At the mouth of a drive cage, the outermost carrier passes 5.5 mm from the side wall and needs something to steer its flank, while cooling air must still get by along the wall. The wall is 1 mm steel, and the shop's dies can't raise more than 4 mm from it. Taking the wall's inner face and front edge as datum, and a level 55 mm above the cage's floor as z = 0, the wall offers two 3.1 mm locating holes at y = 25.5, z = ±33. Riveted ears begin at z = 45.3 above. The carrier slides in from the front and may rub, but puts no steady load here. Two go into each cage, 40,000 a year.

A form 5 mm high would leave the carrier 0.5 mm, but that is more than the wall's dies can raise. So the rib is a separate strip of 1 mm galvanised steel, folded in a progressive die and spot welded to the wall.

Its front slopes at 45 degrees, so an entering carrier is led inward and doesn't strike an edge. The slope's foot bears on the wall and is 89 mm high, against 78 at the crest; it ends at z = 44.5, below the ears. Behind the crest the strip returns to the wall and runs on as a flat lap about 10 mm long, which electrodes can reach.

Two half-sheared pegs, 3 mm across and 0.6 high, drop into the wall's holes and place the strip for welding. Eleven vents, 3.6 mm high at a pitch of 7, cut through both the front and the back bend, so air enters behind the crest and leaves again.

The part in FreeCAD (millimetres):

```python
"""Wall rib."""

import FreeCAD as App
import Part
from FreeCAD import Vector

T, R = 1, 1  # thickness, inside radius
MID = T / 2
BEND = R + T
PEG_H = 0.6
RIB_Y = 10.5
RIB_H = 5
RIB_CREST = 5
RIB_FOOT_L = 89
RIB_CREST_L = 78
RIB_VENTS, RIB_VENT_PITCH, RIB_VENT_H, VENT_FRONT, VENT_CREST, VENT_BACK = 11, 7, 3.6, 4.3, 1.2, 3.2
RIB_LAP, RIB_PEG_D, RIB_PEGS = 11, 3, [(25.5, -33), (25.5, 33)]


def folded(path, length, thickness=T):
    """Sheet whose middle follows the points, with a bend at each corner."""
    normals = [Vector(0, 0, 1).cross((b - a).normalize()) for a, b in zip(path, path[1:])]
    normals = [normals[0], *normals, normals[-1]]
    mitres = [(m + n) * (thickness / 2 / (1 + m.dot(n))) for m, n in zip(normals, normals[1:])]
    left = [p + m for p, m in zip(path, mitres)]
    right = [p - m for p, m in zip(path, mitres)]
    outline = [Vector(p.x, p.y, -length / 2) for p in left + right[::-1]]
    sheet = Part.Face(Part.makePolygon(outline + outline[:1])).extrude(Vector(0, 0, length))
    for i in range(1, len(path) - 1):
        turns_right = normals[i].cross(normals[i + 1]).z < 0
        outer, inner = (left[i], right[i]) if turns_right else (right[i], left[i])
        for corner, out in ((outer, thickness / 2), (inner, -thickness / 2)):
            edge = min(sheet.Edges, key=lambda e: e.CenterOfMass.distanceToPoint(corner))
            sheet = sheet.makeFillet(R + MID + out, [edge])
    return sheet


up, down, drop = Vector(-1, 1, 0).normalize(), Vector(1, 1, 0).normalize(), RIB_H - T
crest = Vector(MID - RIB_H, RIB_Y, 0)
back = crest + Vector(0, RIB_CREST, 0)
slope = (RIB_H - MID) / up.y - MID  # its front edge bears on the wall
foot, lap = crest - up * slope, back + Vector(drop, drop, 0)
end = lap + Vector(0, RIB_LAP, 0)

# the front slope widens toward the wall
outline = [
    foot - down * MID + up * u + Vector(0, 0, z)
    for u, z in (
        (0, -RIB_FOOT_L / 2),
        (slope - T, -RIB_CREST_L / 2),
        (slope - T, RIB_CREST_L / 2),
        (0, RIB_FOOT_L / 2),
    )
]
front = Part.Face(Part.makePolygon(outline + outline[:1])).extrude(down * T)
rib = folded([foot, crest, back, lap, end], RIB_CREST_L).fuse(front).removeSplitter()
corners = [
    e for e in rib.Edges
    if e.CenterOfMass.y > end.y - 0.01 and abs(e.CenterOfMass.z) > RIB_CREST_L / 2 - 0.01
]
rib = rib.makeFillet(BEND, corners)

for vent in (
    [crest - up * VENT_FRONT, crest, crest + Vector(0, VENT_CREST, 0)],
    [back - Vector(0, VENT_CREST, 0), back, back + down * VENT_BACK],
):
    cutter = folded(vent, RIB_VENT_H, 2 * T)
    for i in range(RIB_VENTS):
        rib = rib.cut(cutter.translated(Vector(0, 0, (i - RIB_VENTS // 2) * RIB_VENT_PITCH)))

# pegs raised out of the sheet's face, and hollowed from behind
for y, z in RIB_PEGS:
    peg = Part.makeCylinder(RIB_PEG_D / 2, PEG_H, Vector(0, y, z), Vector(1, 0, 0))
    rib = rib.fuse(peg).cut(peg.translated(Vector(-T, 0, 0)))

result = rib.removeSplitter()
Part.show(result)
```
